Feet and hands must be kept from a mower's blades by a part that rises and falls with the cutter. From the spindle's axis (x rearward, z from the ground at 40 mm cut), the blades sweep a radius of 96 mm at z 40. The part is held under the motor's carrier, whose face is at z 61, by four M4 screws at 45° on a 40 mm circle, with two 3.3 mm locating holes at (0, ±16). It must also pinch a 1.8 mm rubber foot, 50 to 75 mm across, against the carrier. A turning neck, 20 mm across, passes through it. The casters swing 66 mm about (-137, ±99), and the skirt's inner face passes (-7, ±170), (22, ±131) and (43, ±102). In front, the mower's nose has a comb that ends 64 mm above the ground, 130 mm ahead of the blades; behind the part, fins under the tail reach down to z 37. Bumps must lift the cutter, 15 N. The mower weighs 10.6 kg and drives at 0.6 m/s; its motors could push with 114 N, but that is more than its weight, so the tyres slip first. The need is 100,000 a year, in wet grass.

Wet grass and knocks suit polypropylene, which takes up almost no water; glass fibre stiffens it over a width of 300 mm. It is injection moulded and parted at its underside.

The body is a tray, 2.5 mm thick with a 7 mm rim and eight ribs. Its front is cut back to stay outside the casters' swing.

Beside the disc hang two hollow wings, each followed by a wall toward the rear. Both end at z 36, 4 mm below the blades, and stay at least 5 mm outside their tips. They guard the sides only: the part is open between the wings in front, where the grass comes in, and over 109 mm at the rear. There the mower's comb and fins must keep feet away. A flat hand, some 30 mm thick, still gets to the blades under the comb, and under wings, walls and fins too, so the mower needs a warning against reaching under it. The wings' front faces slope at 39°. With a friction of 0.3, lifting the cutter takes 15 x tan 56° = 22 N. On wet grass the tyres may slip at that, but the moving mower holds 10.6 x 0.6² / 2 = 1.9 J, and the slope, 26 mm long, takes only 22 N x 26 mm = 0.6 J.

Four pads set the tray 1.5 mm below the carrier, so the 1.8 mm rubber foot is squeezed by 0.3 mm. Two 3 mm pins centre the part, and the 22 mm hole leaves 1 mm round the neck, a gap that little grass gets through.

The part in build123d (millimetres):

```python
"""Guard. Floats with the disc: its wings ride up over a bump on their ramps. They and their walls keep feet from the blades at the sides; a flat hand still gets under them."""

import math
from build123d import *

SIDES = (-1, 1)
CUT = Mode.SUBTRACT
WALL = 2.5
CUT_Z = 40
GUARD = [(-87, 48, 12), (-67, 86, 20), (-63, 146, 8), (-7, 151, 20), (45, 98, 40), (99, 55, 4)]
GUARD_WING = [(-59, 108, 6), (-57, 141, 5), (-9, 145, 14), (28, 105, 3)]
GUARD_WALL = [(8, 112.5), (54.2, 86.7, 30), (93, 54.5, 1), (94.8, 56.5, 1), (55.7, 89, 32.7), (8, 115.6)]  # runs on from each wing, inside the skirt's waist
GUARD_LOW, WING_RAMP = CUT_Z - 4, [(-60, 57), (-34, CUT_Z - 4)]  # wings and walls end below the blades
GUARD_Z = 57
CUP_Z = 61
MOTOR_PCD = 40


def tan(degrees):
    return math.tan(math.radians(degrees))


def polar(radius, degrees, x=0.0, y=0.0):
    return x + radius * math.cos(math.radians(degrees)), y + radius * math.sin(math.radians(degrees))


def both(half):
    """Corners (x, y, radius) on the +y side, completed by their mirror images."""
    return [*half, *((c[0], -c[1], *c[2:]) for c in reversed(half) if c[1])]


def shifted(corners, grow):
    """The same corners, moved outward by grow, with their radii."""
    if sum(a[0] * b[1] - b[0] * a[1] for a, b in zip(corners, corners[1:] + corners[:1])) < 0:
        corners = corners[::-1]
    points, out = [Vector(c[0], c[1]) for c in corners], []
    for k, corner in enumerate(corners):
        a, b = (points[k] - points[k - 1]).normalized(), (points[(k + 1) % len(points)] - points[k]).normalized()
        p = points[k] + Vector(a.Y + b.Y, -a.X - b.X) * (grow / (1 + a.dot(b)))
        radius = corner[2] if len(corner) > 2 else 0
        out.append((p, radius and max(radius + grow * math.copysign(1, a.cross(b).Z), 0.2), a, b))
    return out


def outline(corners, grow=0.0, z=0.0):
    """A closed wire of lines and corner arcs."""
    stops, up = [], Vector(0, 0, z)
    for p, radius, a, b in shifted(list(corners), grow):
        half = math.acos(max(-1, min(1, a.dot(b)))) / 2
        reach = radius * math.tan(half)
        stops.append((p - a * reach + up, p + (b - a).normalized() * radius * (1 / math.cos(half) - 1) + up if radius else None, p + b * reach + up))
    edges = []
    for (start, middle, end), following in zip(stops, stops[1:] + stops[:1]):
        edges += [Edge.make_three_point_arc(start, middle, end)] if middle else []
        edges.append(Edge.make_line(end, following[0]))
    return Wire(edges)


def stack(corners, levels, at=Plane.XY):
    """A solid through one outline at several (height, grow) levels."""
    return at.location * Solid.make_loft([outline(corners, grow, z) for z, grow in levels], ruled=True)


def prism(corners, z0, z1, grow=0.0, draft=1.0, at=Plane.XY):
    """An extrusion that has its size at z0 and narrows toward z1 by the draft."""
    if not draft:
        return at.location * Solid.extrude(Face(outline(corners, grow, z0)), (0, 0, z1 - z0))
    return stack(corners, [(z0, grow), (z1, grow - abs(z1 - z0) * tan(draft))], at)


def turned(profile, x=0.0, y=0.0, at=Plane.XY):
    """A solid of revolution from corners (radius, z) or (radius, z, fillet)."""
    face = Plane.XZ.location * Face(outline(profile))
    return at.location * Pos(x, y) * Solid.revolve(face, 360, Axis.Z)


def post(x, y, z0, z1, d, draft=0.0, at=Plane.XY):
    """A round boss or hole, d across at z0, narrowing toward z1 by the draft."""
    return turned([(0, z0), (d / 2, z0), (d / 2 - abs(z1 - z0) * tan(draft), z1), (0, z1)], x, y, at)


def rib(a, b, z0, z1, thick, draft=0.5, at=Plane.XY):
    """A straight wall from a to b, so thick at z0."""
    side = Vector(a[1] - b[1], b[0] - a[0]).normalized() * thick / 2
    return prism([(p[0] + s * side.X, p[1] + s * side.Y) for p, s in ((a, 1), (a, -1), (b, -1), (b, 1))], z0, z1, draft=draft, at=at)


def mirrored(shape):
    return shape.mirror(Plane.XZ)


SIDE = Plane((0, 0, 0), (1, 0, 0), (0, -1, 0))  # sketches in (x, z), heights along -y
MOTOR_SCREWS = [polar(MOTOR_PCD / 2, 45 + 90 * k) for k in range(4)]
GUARD_PINS, GUARD_PIN_R = [(0, s * 16) for s in SIDES], 1.5  # they locate the guard on the motor cup

with BuildPart() as guard:
    add(prism(both(GUARD), GUARD_Z, GUARD_Z + 7, 0.2, 2))
    wings = [GUARD_WING, [(x, -y, r) for x, y, r in GUARD_WING]]
    ramp = lambda inset: prism([*WING_RAMP, (WING_RAMP[1][0], 20), (-90, 20), (-90, WING_RAMP[0][1])], -160, 160, inset, 0, SIDE)
    wall = prism(GUARD_WALL, GUARD_Z + 1, GUARD_LOW, draft=0.8)
    add([*(prism(w, GUARD_Z + 1, GUARD_LOW, 0, 12) - ramp(0) for w in wings), wall, mirrored(wall)])
    add([prism(both(GUARD), GUARD_Z + WALL, GUARD_Z + 8, -WALL, -2), *(prism(w, GUARD_Z + 3, GUARD_LOW + WALL, -2.1, 12) - ramp(WALL) for w in wings)], mode=CUT)
    add([rib(polar(44, a), polar(r, a), GUARD_Z + 2, GUARD_Z + 6.5, 1.8) for a,
         r in ((0, 97), (50, 98), (90, 104), (130, 103), (180, 85), (230, 103), (270, 104), (310, 98))])
    add([post(x, y, GUARD_Z + 2, CUP_Z, 8) for x, y in MOTOR_SCREWS])
    add([turned([(0, GUARD_Z + 2), (GUARD_PIN_R, GUARD_Z + 2), (GUARD_PIN_R - 0.05, CUP_Z + 1.5), (GUARD_PIN_R - 0.7, CUP_Z + 2.5), (0, CUP_Z + 2.5)], *p)
         for p in GUARD_PINS])
    add([post(0, 0, GUARD_Z, CUP_Z, 22), *(post(x, y, GUARD_Z, CUP_Z, 4.5) for x, y in MOTOR_SCREWS)], mode=CUT)

result = guard.part
```
